- A round push button on the back of a prosthetic hand. It passes a finger's press to a small switch on the circuit board below.
- Heights are from the board's top face, on the switch's centre line.
- Switch body: 6 × 3.5 mm, 3.4 mm high. Its stem is 5.2 × 2.5 mm, ends at 7.1 mm, and moves 0.25 mm at 1.6 N.
- Hand cover: inside face at 4.9 mm, outside at 6.9 mm, with an 8.9 mm hole.
- A light guide 4.8 mm across stands 7.7 mm away under the cover.
- The cap mustn't fall out of the cover if it comes loose from the stem.
- Three per hand, 120 a year.

The press is only 1.6 N, so the cap is printed ABS in 0.1 mm layers for a clean rim. It is 8.4 mm across, which leaves 0.25 mm all round in the cover's hole, and its top is flush with the cover at 6.9 mm.

A 5.3 × 2.6 mm window runs right through and is glued round the stem, whose end stands 0.2 mm proud where a finger can feel it. At least 1 mm of wall remains round the window.

A flange 9.8 mm across and 0.6 mm thick sits under the cover. It is wider than the hole, so a loose cap stays in, and it still passes the light guide by 0.4 mm.

The underside starts only 0.2 mm above the switch body, less than the 0.25 mm stroke. A recess 0.4 mm deep, a little larger than the body, lets the cap go down without touching it. The cap prints standing on its flange.

CAD program (build123d, mm):

```python
"""Button cap. Its origin is on the board, under the switch; the switch's black stem shows in its window."""

import math
from build123d import *

PLAY = 0.25  # on each side of the switch's body, in the recess
BUTTON_D = 8.4
SWITCH_BODY, SWITCH_STEM = (6, 3.5, 3.4), (5.2, 2.5, 7.1)
CUT = Mode.SUBTRACT
Z = Vector(0, 0, 1)
HERE = Location()


def polar(r, angle):
    return r * math.cos(math.radians(angle)), r * math.sin(math.radians(angle))


def point(place, *p):
    return (place * Pos(*p)).position


def way(place, v):
    return point(place, *v) - place.position


def outline(*corners):
    """A sketch drawn anticlockwise like a belt: (u, v) is a sharp corner, (u, v, r) the centre of an arc, hollow if r < 0."""
    wheels = [(Vector(c[0], c[1]), c[2] if len(c) > 2 else 0) for c in corners]
    pairs = list(zip(wheels, wheels[1:] + wheels[:1]))
    normals = [math.degrees(math.atan2((b - a).Y, (b - a).X) - math.acos((r - s) / (b - a).length)) for (a, r), (b, s) in pairs]
    edges = []
    for k, ((a, r), (b, s)) in enumerate(pairs):
        before, after = normals[k - 1], normals[k]
        if r:
            turn = (after - before) % 360 - (360 if r < 0 else 0)
            edges.append(Edge.make_three_point_arc(*(a + Vector(*polar(r, before + turn * t)) for t in (0, 0.5, 1))))
        edges.append(Edge.make_line(a + Vector(*polar(r, after)), b + Vector(*polar(s, after))))
    return Face(Wire(edges))


def rounded_box(us, vs, r):
    return outline((us[0] + r, vs[0] + r, r), (us[1] - r, vs[0] + r, r), (us[1] - r, vs[1] - r, r), (us[0] + r, vs[1] - r, r))


def span(middle, half):
    return middle - half, middle + half


def slab(sketch, between, mode=Mode.ADD, plane=Plane.YZ, at=HERE):
    """Extrudes a sketch between two offsets of its plane."""
    place = at * plane.offset(min(between)).location
    extrude(sketch.moved(place), amount=max(between) - min(between), dir=way(place, Z), mode=mode)


def block(xs, ys, zs, mode=Mode.ADD, at=HERE):
    with Locations(at * Pos(min(xs), min(ys), min(zs))):
        Box(*(max(s) - min(s) for s in (xs, ys, zs)), align=Align.MIN, mode=mode)


def turned(profile, mode=Mode.ADD, at=HERE):
    """Revolves a profile (r, z) about the z axis of a place."""
    revolve(outline(*profile).moved(at * Plane.XZ.location), Axis(at.position, way(at, Z)), mode=mode)


low, top = SWITCH_BODY[2] + 0.2, SWITCH_STEM[2] - 0.2
with BuildPart() as part:
    turned([(0, low), (BUTTON_D / 2 + 0.7, low), (BUTTON_D / 2 + 0.7, low + 0.6), (BUTTON_D / 2, low + 0.6), (BUTTON_D / 2, top - 0.3), (BUTTON_D / 2 - 0.3, top), (0, top)])
    slab(rounded_box(span(0, SWITCH_STEM[0] / 2 + 0.05), span(0, SWITCH_STEM[1] / 2 + 0.05), 0.3), (low, top), CUT, Plane.XY)
    block(span(0, SWITCH_BODY[0] / 2 + PLAY), span(0, SWITCH_BODY[1] / 2 + PLAY), (low, low + 0.4), CUT)  # passes over the switch's body

result = part.part
```
